- Middle section of a servo body, 3.3 to 28.3 mm above its base. Carries motor, gears and board. Wet, outdoors; 10,000 a year.
- Places: x from mid-body / height above base, mm.
- Motor Ø17: 8.8/19.3 (top face, raised Ø12.4×1.4); M1.6 screws at y ±4.5; pinion Ø3.24 up to 22.
- Bearing 13×4: −10/20.4 (top); 360 N sideways.
- Pin Ø2 m6: 0.85/18.4 (foot). Its steady plate 10×16, R2.5: 0.85/24.2 (underside).
- Bush Ø3.02: 10.15/23.9 (flange).
- Wheels: Ø13.7, 0.85/20.7–21.7; Ø15.5, 10.15/22.3–23.9, hollowed Ø6×2 beneath; Ø15.5, 0.85/25.9–29; Ø16.7, −10/29.3 upward.
- Upper case: oval room R8.55. Cover: oval lip R8.52×0.7. Both about x ±10, with 0.6 mm sealing rings and M2 screws on 35×15.
- Board: oval R8.4, 1 thick, underside 4.2; M1.6 screws −11.2, y ±5.9.
- Output shaft's magnet, over the board's angle chip: in a Ø4.8 carrier, −10/7 (foot), that hangs down through the bearing's floor.
- Motor's wires to the board: three Ø1.2 at height 8.8; seven Ø0.5 at 10.2, which loop up to 14.6.
- Lead's boot: 6 wide, up to 6.7, through the −x end.
- Passes a 40.5×20.5 cut-out.

Three gear axes depend on this piece for their spacing, so I mill it from 6061-T6 bar and cut every gear seat, floor and the upper pilot in one set-up from above. Motor chamber and board bay come from below.

The motor bore is 17.04 mm and leaves 1.48 mm side walls in a 20 mm body. The motor's raised face enters a recess of its own, so the deck stays 2.4 mm thick beside it and the pin gets a 2 mm deep seat.

The bush sits almost above the motor pinion. A Ø5.4 mm bridge carries it and fits inside the wheel's hollow with 0.3 mm all round.

The upper lip is an R8.52 oval, 1.5 mm high as a pilot. Under the Ø16.7 wheel it drops to 0.7 mm, which leaves 0.3 mm below the teeth. The lower rebate is 0.45 mm deep and squeezes the 0.6 mm ring by a quarter. The board bears on a ledge and two tapped posts.

The part in FreeCAD (millimetres):

```python
"""Middle case."""

import FreeCAD as App
import Part
from FreeCAD import Vector

CASE_L, CASE_W, CASE_R = 40, 20, 1
LOWER_SEAM = 3.3
UPPER_SEAM = 28.3
OUTPUT_X = -10
SCREW_PATTERN = (35, 15)
SCREW_HOLE_D = 2.2
ROOM_R = 8.55
LIP_R = 8.52
REBATE_R = 9.3
REBATE_DEPTH = 0.45
LIP_H, PILOT_H, PILOT_FROM, LEAD_IN = 0.7, 1.5, -3, 0.3
CENTRE_X = OUTPUT_X + 10.85
SECOND_X = CENTRE_X + 9.3
MOTOR_X = CENTRE_X + 7.95
PINION_1_L = 3.4
END_PLAY = 0.1
BREAK = 0.1
PIN_D = 2
BUSH_D = 3
BUSH_SEAT_DEPTH = 1.7
SHIM_T = 0.2
PLATE_W = 10
PLATE_L = 16
PLATE_R = 2.5
PLATE_PLAY = 0.06
WELL_FLOOR, WELL_R = 20.4, 7.05  # one well for the first wheel, one above the lower bearing
DECK, DECK_R = 22, 7.9  # the room of the second wheel
GEAR_1_Z = WELL_FLOOR + SHIM_T + END_PLAY  # its wheel still clears the second when it rises with the plate and the third gear
PLATE_Z = GEAR_1_Z + PINION_1_L + END_PLAY
SHELF, SHELF_R = 25.6, 8  # the room of the third wheel
BRIDGE_R, BRIDGE_TOP = 2.7, 23.9  # carries the second gear above the motor pinion
CENTRE_PIN_Z = 18.4
LOWER_BEARING_OUTSIDE, LOWER_BEARING_WIDTH, LOWER_BEARING_RELIEF = 13, 4, 11  # 619/5, static rating 430 N; at most 360 N
LOWER_SEAT_D = LOWER_BEARING_OUTSIDE - 0.01
MOTOR_FACE = 19.3
MOTOR_BORE_D = 17.04
MOTOR_BOSS_H = 1.4
BOSS_ROOM_D = 12.6
CHAMBER_ROOF = MOTOR_FACE - MOTOR_BOSS_H + BREAK
SMALL_SCREW_D, SMALL_SCREW_HOLE_D, SMALL_TAP_DRILL_D = 1.6, 1.8, 1.25  # M1.6, for the motor and the board
MOTOR_SCREW_Y = 4.5
MOTOR_COUNTERBORE_D = 3.3
MOTOR_SCREW_SEAT = MOTOR_FACE + 1
PINION_ROOM_D, PINION_ROOM_ROOF = 3.7, 22.3
POST_X, POST_Y, POST_W = -11.2, 5.9, 3.6  # the board is screwed to a post on each side of the angle chip
BOARD_SCREWS = [(POST_X, POST_Y), (POST_X, -POST_Y)]
POST_TAP_DEPTH = 3.6
POST_DRILL_DEPTH = 4.4
BAY_ROOF, BAY_CORNER_R = 15.4, 2.1  # the bay above the board is three pockets, each from x, to x, width
LEAD_BAY, WAIST, WIRE_BAY = (-17.4, POST_X - POST_W / 2, 10.6), (-17.4, -1.2, 2 * POST_Y - POST_W), (POST_X + POST_W / 2, -1.2, 16)
WIRE_WAY_W, WIRE_WAY_ROOF = 11, 12
BOARD_Z = 4.2
BOARD_T = 1
LEDGE = BOARD_Z + BOARD_T
NOTCH_W = 6
NOTCH_ROOF = 6.7
BOOT_INNER_END = -15.8


def oval(radius, z):
    """The outline of the rooms, lips and rebates: its ends are round about the output and its mirror image."""
    x = -OUTPUT_X
    return Part.Face(Part.Wire([
        Part.LineSegment(Vector(-x, -radius, z), Vector(x, -radius, z)).toShape(),
        Part.Arc(Vector(x, -radius, z), Vector(x + radius, 0, z), Vector(x, radius, z)).toShape(),
        Part.LineSegment(Vector(x, radius, z), Vector(-x, radius, z)).toShape(),
        Part.Arc(Vector(-x, radius, z), Vector(-x - radius, 0, z), Vector(-x, -radius, z)).toShape(),
    ]))


def rounded_box(x, length, width, radius, bottom, top):
    """A box about (x, 0) with round upright edges."""
    height = top - bottom
    box = Part.makeBox(length, width, height, Vector(x - length / 2, -width / 2, bottom))
    return box.makeFillet(radius, [e for e in box.Edges if e.BoundBox.ZLength > height / 2])


def bay_pocket(start, end, width):
    return rounded_box((start + end) / 2, end - start, width, BAY_CORNER_R, LEDGE, BAY_ROOF)


def rim(part, z):
    """The edges of a part that lie at one height."""
    return [e for e in part.Edges if abs(e.BoundBox.ZMin - z) + abs(e.BoundBox.ZMax - z) < 1e-4]


pilot_top = UPPER_SEAM + PILOT_H
case = rounded_box(0, CASE_L, CASE_W, CASE_R, LOWER_SEAM, UPPER_SEAM)

# the lip pilots the top case; under the output gear it is only as high as the ring needs
lip = oval(LIP_R, UPPER_SEAM).extrude(Vector(0, 0, PILOT_H))
lip = lip.makeChamfer(LEAD_IN, rim(lip, pilot_top))
lip = lip.cut(Part.makeBox(CASE_L, CASE_W, PILOT_H, Vector(PILOT_FROM - CASE_L, -CASE_W / 2, UPPER_SEAM + LIP_H)))
case = case.fuse(lip).removeSplitter()

# rooms of the second and third wheels, the bridge, the two wells, and the pocket of the pin plate
for x, radius, floor in ((SECOND_X, DECK_R, DECK), (CENTRE_X, SHELF_R, SHELF)):
    case = case.cut(Part.makeCylinder(radius, pilot_top - floor, Vector(x, 0, floor)))
case = case.fuse(Part.makeCylinder(BRIDGE_R, BRIDGE_TOP - DECK, Vector(SECOND_X, 0, DECK))).removeSplitter()
for x in (CENTRE_X, OUTPUT_X):
    case = case.cut(Part.makeCylinder(WELL_R, pilot_top - WELL_FLOOR, Vector(x, 0, WELL_FLOOR)))
case = case.cut(rounded_box(CENTRE_X, PLATE_W + PLATE_PLAY, PLATE_L + PLATE_PLAY, PLATE_R + PLATE_PLAY / 2, PLATE_Z, pilot_top))

# seats of the lower bearing, the centre pin (H7 for an m6 dowel) and the bush
for x, diameter, face, depth, lead_in in ((OUTPUT_X, LOWER_SEAT_D, WELL_FLOOR, LOWER_BEARING_WIDTH, LEAD_IN),
                                          (CENTRE_X, PIN_D, WELL_FLOOR, WELL_FLOOR - CENTRE_PIN_Z, LEAD_IN),
                                          (SECOND_X, BUSH_D, BRIDGE_TOP, BUSH_SEAT_DEPTH, BREAK)):
    case = case.cut(Part.makeCylinder(diameter / 2, depth, Vector(x, 0, face - depth)))
    case = case.cut(Part.makeCone(diameter / 2, diameter / 2 + lead_in, lead_in, Vector(x, 0, face - lead_in)))
case = case.cut(Part.makeCylinder(LOWER_BEARING_RELIEF / 2, WELL_FLOOR - BAY_ROOF + BREAK, Vector(OUTPUT_X, 0, BAY_ROOF - BREAK)))

# from below: rebate, board room, bay, threads of the board's screws, motor chamber and the way to it
for radius, roof in ((REBATE_R, LOWER_SEAM + REBATE_DEPTH), (ROOM_R, LEDGE)):
    case = case.cut(oval(radius, LOWER_SEAM).extrude(Vector(0, 0, roof - LOWER_SEAM)))
for pocket in (LEAD_BAY, WAIST, WIRE_BAY):
    case = case.cut(bay_pocket(*pocket))
for x, y in BOARD_SCREWS:
    case = case.cut(Part.makeCylinder(SMALL_SCREW_D / 2, POST_TAP_DEPTH, Vector(x, y, LEDGE)))
    case = case.cut(Part.makeCylinder(SMALL_TAP_DRILL_D / 2, POST_DRILL_DEPTH, Vector(x, y, LEDGE)))
for diameter, roof in ((MOTOR_BORE_D, CHAMBER_ROOF), (BOSS_ROOM_D, MOTOR_FACE), (PINION_ROOM_D, PINION_ROOM_ROOF)):
    case = case.cut(Part.makeCylinder(diameter / 2, roof - LEDGE, Vector(MOTOR_X, 0, LEDGE)))
case = case.cut(Part.makeBox(-OUTPUT_X, WIRE_WAY_W, WIRE_WAY_ROOF - LEDGE, Vector(OUTPUT_X / 2, -WIRE_WAY_W / 2, LEDGE)))

# notch of the boot
notch_l = 2 * (BOOT_INNER_END + CASE_L / 2)
case = case.cut(Part.makeBox(notch_l, NOTCH_W, NOTCH_ROOF - LOWER_SEAM, Vector(BOOT_INNER_END - notch_l, -NOTCH_W / 2, LOWER_SEAM)))

for y in (MOTOR_SCREW_Y, -MOTOR_SCREW_Y):
    case = case.cut(Part.makeCylinder(SMALL_SCREW_HOLE_D / 2, DECK - MOTOR_FACE, Vector(MOTOR_X, y, MOTOR_FACE)))
    case = case.cut(Part.makeCylinder(MOTOR_COUNTERBORE_D / 2, DECK - MOTOR_SCREW_SEAT, Vector(MOTOR_X, y, MOTOR_SCREW_SEAT)))
for x in (-SCREW_PATTERN[0] / 2, SCREW_PATTERN[0] / 2):
    for y in (-SCREW_PATTERN[1] / 2, SCREW_PATTERN[1] / 2):
        case = case.cut(Part.makeCylinder(SCREW_HOLE_D / 2, UPPER_SEAM - LOWER_SEAM, Vector(x, y, LOWER_SEAM)))

result = case.removeSplitter()
Part.show(result)
```
